Fourteen arc magnets circle the stator of a small motor at 30,000 rpm, and this part carries them and closes their magnetic path. Each magnet spans 21 degrees, is 7 mm long and lies between 11.2 and 12.4 mm radius; a pole gives up to 35 µWb, half of it each way round. The part is fixed in an aluminium bell with a bore of 27.14 mm, 7.5 mm deep to a shoulder, where the magnets stop too. It must stay tight at 100 °C. The magnets are glued in by hand and have to be evenly spaced. Make 6,000 a year, for use in damp grass and grit.

Only a magnetic material closes the path, so the ring is mild steel, turned from tube and nickel plated against damp. Behind a magnet it is 1.18 mm thick and 7.5 mm high. Half a pole's flux is 17.5 µWb, and over 8.85 mm² that makes just under 2 T, about what the steel carries. Thinner would leak.

The outside is 27.2 mm, a 0.06 mm press in the bell. Aluminium grows more than steel, by about 0.024 mm over 80 degrees here, so the ring stays tight when hot. A chamfer at the leading end starts it straight.

For the spacing, a broach cuts fourteen seats 0.3 mm deep into the bore. The ribs between them leave each magnet 0.4 degrees of play, so nobody has to measure while gluing. The seats leave 0.02 mm for the glue.

The model, in CadQuery:

```python
"""Rotor flux ring."""

import cadquery as cq

STATOR_D = 22
STATOR_Z = 5.7
LAMINATION_T = 0.35
LAMINATIONS = 20
STATOR_H = LAMINATIONS * LAMINATION_T
POLES, AIR_GAP, MAGNET_T, MAGNET_ARC, GLUE = 14, 0.2, 1.2, 21, 0.02
RING_IN = STATOR_D / 2 + AIR_GAP + MAGNET_T + GLUE
RING_OUT = 13.6
SKIRT_Z = 5.2
RIB_H, MAGNET_PLAY = 0.3, 0.4  # ribs in the ring space the magnets; degrees of play between them
SHOULDER_Z = STATOR_Z + STATOR_H  # ring and magnets stop on a shoulder in the bell
RING_H = SHOULDER_Z - SKIRT_Z


def lathe(corners, degrees=360):
    """A section of corners (radius, z), revolved about z."""
    return cq.Workplane("XZ").polyline(corners).close().revolve(degrees, (0, 0, 0), (0, 1, 0))


RING_BORE = RING_IN - RIB_H
RING_SKIN = [(RING_OUT, 0), (RING_OUT, RING_H - 0.4), (RING_OUT - 0.3, RING_H)]


def sector(inside, outside, high, degrees):
    return lathe([(inside, 0), (outside, 0), (outside, high), (inside, high)], degrees)


seat = sector(RING_BORE - RIB_H, RING_IN, RING_H, MAGNET_ARC + MAGNET_PLAY)
ring = lathe([(RING_BORE, 0), *RING_SKIN, (RING_BORE, RING_H)])
for i in range(POLES):
    ring = ring.cut(seat.rotate((0, 0, 0), (0, 0, 1), i * 360 / POLES - MAGNET_PLAY / 2))

result = ring
```
